Design the floor panel of a quadcopter's round body (100 a year), which carries a 2.5 kg load and lets cooling air through; datum is the body's axis, y aft, mm, and the covers end at radius 190. On each 45° diagonal a 15 wide leg joint passes the rim to radius 183, with M4 at 167 and 177, and M4 standoffs of diameter 10 with 7 mm flats facing the axis stand at radius 180, 10° either side. Further M4: (±63,±160), the front pair's flats facing fore-and-aft, (±62.5;−72,20,135), (±64.5;−20,60), (±65,−120); M3: (±16,−156); fan bores 37.4: (±104.7,±48.1), with M3 at ±(16,16) and ±(27.2,−11.7) from (104.7,−48.1) and its opposite, ±(16,−16) and ±(11.7,27.2) from the others; rubber necks 8: (±44,−120±25); grommet 20: (0,−120); socket 12: (122,0); jacks 6.35: (±165,55); latch pin 4: (35,178); rail toes 8×9.5: (±53.5,159.7).

Much of what is in the body bolts to this panel, so it is one flat piece that a router can cut in a single clamping: 3 mm phenolic laminate, 380 mm across. That needs no tooling, and the many holes cost only cutting time.

The ten standoffs with flats must not turn, because they carry something on a cross thread. Each stands in a pocket 7.1 × 12 mm and 1 mm deep. The 0.1 mm of play over a flat about 7 mm long lets it turn by 0.8 degrees at most, and 2 mm of plate remain under it.

Four windows of 34 × 64 mm in the middle, two at the flanks and four on the diagonals let air through and save weight. Slots at the rim, 16.4 mm wide, clear the leg joints by 0.7 mm on each side. Two more slots let the rails' toes sink below the surface. All window corners are rounded, so a cutter reaches them and cracks have no sharp corner to start from.

The part in CadQuery (millimetres):

```python
"""Lower plate."""

import math
import cadquery as cq

ARM_TURNS = (-45, 45, 135, 225)  # front right, rear right, rear left, front left, as seen from ahead
ARM_HANDS = (1, -1, 1, -1)  # 1: the rotor turns clockwise from above, and the arm's +y side faces the flank
CLEAR = {2.5: 2.9, 3: 3.4, 4: 4.5, 5: 5.5}
PLATE_R, PLATE_T = 190, 3
FLATS = 7
CLOCK_POCKET, CLOCK_DEPTH = (FLATS + 0.1, 12), 1  # the flats stand in a pocket of the lower plate, which clocks them to 0.8 degrees
STANDOFF_R, STANDOFF_SPREAD = 180, 10  # two standoffs flank each root post
STANDOFF_X, STANDOFF_Y = (STANDOFF_R * f(math.radians(STANDOFF_SPREAD)) for f in (math.cos, math.sin))
BAY_X, BAY_Y = 63, 160  # standoffs at the two mouths of the battery bay
BAY_POSTS = [(sx * BAY_X, sy * BAY_Y) for sy in (-1, 1) for sx in (1, -1)]
SOCKET_W = 16
ROOT_R = 192
POST_W = 11
FOOT_SCREWS = (167, 177)
HEEL_R = 3.2
YAW_Y = -120
CRADLE_DAMPERS = [(sx * 44, sy * 25) for sx in (1, -1) for sy in (1, -1)]
DAMPER_HOLE = 8
CATCH_BOLTS = [(65, 0), (-65, 0)]  # from the middle of the four rubbers; they catch what hangs on these if one tears
TRAY_EAR = 57
RAIL_X = 49.5
RAMP_END = 164.5
TOE_L = 9.5
GROOVE_OUT = TRAY_EAR + 0.5
RAIL_SCREW_X = 62.5
RAIL_SCREW_YS = (-72, 20, 135)
RAIL_SCREWS = [(s * RAIL_SCREW_X, y) for s in (1, -1) for y in RAIL_SCREW_YS]
PAYLOAD_SQUARE = 80
PAYLOAD_Y = 20
PAYLOAD_SCREW_X = 64.5
PAYLOAD_SCREWS = [(sx * PAYLOAD_SCREW_X, PAYLOAD_Y + sy * PAYLOAD_SQUARE / 2) for sx in (1, -1) for sy in (1, -1)]
OUTLET_AT = (122, 0)
OUTLET_D = 12
LATCH_AT = (35, 178)
LATCH_PIN = 4
ESC_R = 108
ESC_Y = 40
ESC_SCREWS = [(27.5, 11), (-27.5, -11)]
FAN_PITCH = 32
FAN_BORE = 37.4
FAN_SCREWS = [(0, s * FAN_PITCH / math.sqrt(2)) for s in (1, -1)]  # at the two corners that lie beside the controller
ANTENNAS = [(165, 55), (-165, 55)]
SMA_D = 6.35
DRIVER_Y = -156
DRIVER_SCREWS = [(16, 0), (-16, 0)]
GROMMET_HOLE = 20


def turned(angle):
    return cq.Location((0, 0, 0), (0, 0, 1), angle)


def placed(frames, points):
    """Points of each frame, in the plate's frame."""
    return [(at * cq.Location((x, y, 0))).toTuple()[0][:2] for at in frames for x, y in points]


def on_arms(points):
    """Points of an arm's frame, on all four arms."""
    return placed([turned(turn) for turn in ARM_TURNS], points)


def shifted(points, x=0, y=0):
    return [(u + x, v + y) for u, v in points]


ESC_AT = [turned(turn) * cq.Location((ESC_R, hand * ESC_Y, 0)) for turn, hand in zip(ARM_TURNS, ARM_HANDS)]
ARM_POSTS = on_arms([(STANDOFF_X, STANDOFF_Y), (STANDOFF_X, -STANDOFF_Y)])
POST_TURNS = [turned(turn + s * STANDOFF_SPREAD) for turn in ARM_TURNS for s in (1, -1)]
ARM_SEATS = [turn * cq.Location((STANDOFF_R, 0, 0)) for turn in POST_TURNS]
BAY_SEATS = [cq.Location((x, y, 0), (0, 0, 1), 90) for x, y in BAY_POSTS[:2]]
FEET = on_arms([(r, 0) for r in FOOT_SCREWS])
ESC_HOLES, FAN_HOLES, FAN_BORES = (placed(ESC_AT, points) for points in (ESC_SCREWS, FAN_SCREWS, [(0, 0)]))
LOWER_HOLES = {CLEAR[4]: ARM_POSTS + BAY_POSTS + FEET + RAIL_SCREWS + PAYLOAD_SCREWS + shifted(CATCH_BOLTS, y=YAW_Y),
               CLEAR[3]: ESC_HOLES + FAN_HOLES + shifted(DRIVER_SCREWS, y=DRIVER_Y), DAMPER_HOLE: shifted(CRADLE_DAMPERS, y=YAW_Y),
               FAN_BORE: FAN_BORES, LATCH_PIN + 0.2: [LATCH_AT], OUTLET_D + 0.2: [OUTLET_AT], SMA_D + 0.15: ANTENNAS}


def rounded(places, length, width, radius, depth=PLATE_T):
    """Blocks with rounded corners, at the places on the workplane's stack."""
    return places.rect(length, width).extrude(depth).edges("|Z").fillet(radius)


def pierce(body, holes):
    """Round holes through the plate: {diameter: places}."""
    for d, places in holes.items():
        body = body.cut(cq.Workplane("XY").pushPoints(places).circle(d / 2).extrude(PLATE_T))
    return body


XY = cq.Workplane("XY")

plate = (
    XY.circle(PLATE_R).extrude(PLATE_T)
    .cut(rounded(cq.Workplane("XY").polarArray(ROOT_R - POST_W / 2 - HEEL_R - 0.3 + 10, 45, 360, 4),
                 20, SOCKET_W + 0.4, 3.5))
    .cut(rounded(cq.Workplane("XY").pushPoints([(x, y) for x in (-24, 24) for y in (-10, 105)]),
                 34, 64, 8))  # air to the battery
    .cut(rounded(cq.Workplane("XY").pushPoints([(158, 0), (-158, 0)]), 26, 70, 8))  # the fans' air leaves here too
    .cut(rounded(cq.Workplane("XY").polarArray(128, 45, 360, 4), 46, 22, 8))
    .cut(rounded(cq.Workplane("XY").pushPoints([(s * (RAIL_X + GROOVE_OUT) / 2, RAMP_END - TOE_L / 2) for s in (1, -1)]),
                 GROOVE_OUT - RAIL_X + 1.4, TOE_L + 1.4, 1.6))  # for the rails' toes
)
plate = pierce(plate, {**LOWER_HOLES, GROMMET_HOLE: [(0, YAW_Y)]})
plate = plate.cut(rounded(cq.Workplane("XY", origin=(0, 0, PLATE_T - CLOCK_DEPTH)).pushPoints(ARM_SEATS + BAY_SEATS),
                          *CLOCK_POCKET, 2, CLOCK_DEPTH))

result = plate
```
